- Drives the first gear stage of a robot arm's elbow joint, straight from a servo motor's shaft.
- Datum: the motor's flange. The shaft is 19 mm, ends at 40 mm, and has a collar at 6 mm, a 6 mm key from 10 to 38 mm, and an M6 thread in its end.
- The mating gear has 84 teeth of module 1.5, is 20 mm wide, lies from 19 to 39 mm, and runs 81 mm off the shaft's axis.
- It stands in a blind bore, 42 mm across and 47.5 mm deep, which must also hold the end washer (22 × 2 mm) and a screw head 3.3 mm high.
- Torque 11 N m rated, 30 N m peak; up to 5,500 rpm, both ways. Gear oil.
- It must go on by hand, without heat or a press.
- Six a year.

The centre distance fixes the teeth: 2 × 81 / 1.5 - 84 = 24. At peak the tooth force is 30 / 0.018 = 1,670 N. Over 20 mm of face that is about 165 MPa at the root, so I use case-hardened 16MnCr5.

The teeth run from 17 to 41 mm, 2 mm past the gear at each end, so small errors in position cost no contact. Between collar and teeth a 31 mm neck lies below the roots, and the hob runs out over it.

The bore is ground 0.02 mm over the shaft, so the pinion slides on cold. It ends 1 mm beyond the shaft, so that the end washer clamps the pinion against the collar.

The keyway passes right through and can be broached. At its corners 2.8 mm of steel remains in the neck, the thinnest place. The 39 mm tip circle clears the bore by 1.5 mm.

The part in CadQuery (millimetres):

```python
"""Elbow pinion."""

import math
import cadquery as cq

KEYED_PLAY = 0.02  # of a keyed hub: it is pushed on cold by hand, and the screw in the shaft's end clamps it against the collar


def polar(radius, angle):
    return radius * math.cos(math.radians(angle)), radius * math.sin(math.radians(angle))


shaft, key = 19, 6
end, module, pinion, face, motor_at = 66, 1.5, 24, 20, 105
GEAR_GAP = 2
BACKLASH = 0.1


def teeth(module, count, plane, depth):
    """An involute spur gear of 20 degrees, with a tooth on +x."""
    pitch_r = module * count / 2
    base_r, tip_r, root_r = pitch_r * math.cos(math.radians(20)), pitch_r + module, pitch_r - 1.25 * module

    def involute(r):
        a = math.acos(base_r / r)
        return math.degrees(math.tan(a) - a)

    def half(r):
        return 90 / count - math.degrees(BACKLASH / 2 / pitch_r) + involute(pitch_r) - involute(max(r, base_r))

    def at(r, side, k):
        return polar(r, k * 360 / count + side * half(r))

    middle_r = (base_r + tip_r) / 2
    outline = plane.moveTo(*at(root_r, -1, 0))
    for k in range(count):
        if k:
            outline = outline.lineTo(*at(root_r, -1, k))
        outline = (
            outline.lineTo(*at(base_r, -1, k))
            .threePointArc(at(middle_r, -1, k), at(tip_r, -1, k))
            .threePointArc(at(tip_r, 0, k), at(tip_r, 1, k))
            .threePointArc(at(middle_r, 1, k), at(base_r, 1, k))
            .lineTo(*at(root_r, 1, k))
        )
    return outline.close().extrude(depth)


SHAFT_COLLAR = 6

# Where the pinion's teeth begin and end, from the motor's flange
high = motor_at - end + GEAR_GAP
low = high - face - 2 * GEAR_GAP

pinion_bore = shaft + KEYED_PLAY
neck_radius = math.floor(module * (pinion - 2.5) - 1) / 2  # under the roots of the teeth, so that the hob runs out
key_top = shaft / 2 + 2.8  # how far the DIN 6885 keyway reaches from the axis

gear = (
    cq.Workplane("XY", origin=(0, 0, SHAFT_COLLAR))
    .circle(neck_radius)
    .extrude(low - SHAFT_COLLAR)
    .union(teeth(module, pinion, cq.Workplane("XY", origin=(0, 0, low)), high - low))
    .cut(cq.Workplane("XY").circle(pinion_bore / 2).extrude(high + 1))
    .faces("<Z")
    .edges()
    .chamfer(0.5)
    .edges(cq.selectors.NearestToPointSelector((0, 0, high)))
    .chamfer(0.5)
)

keyway = cq.Workplane("XY").box(key_top, key, high, centered=(False, True, False))  # DIN 6885

result = gear.cut(keyway)
```
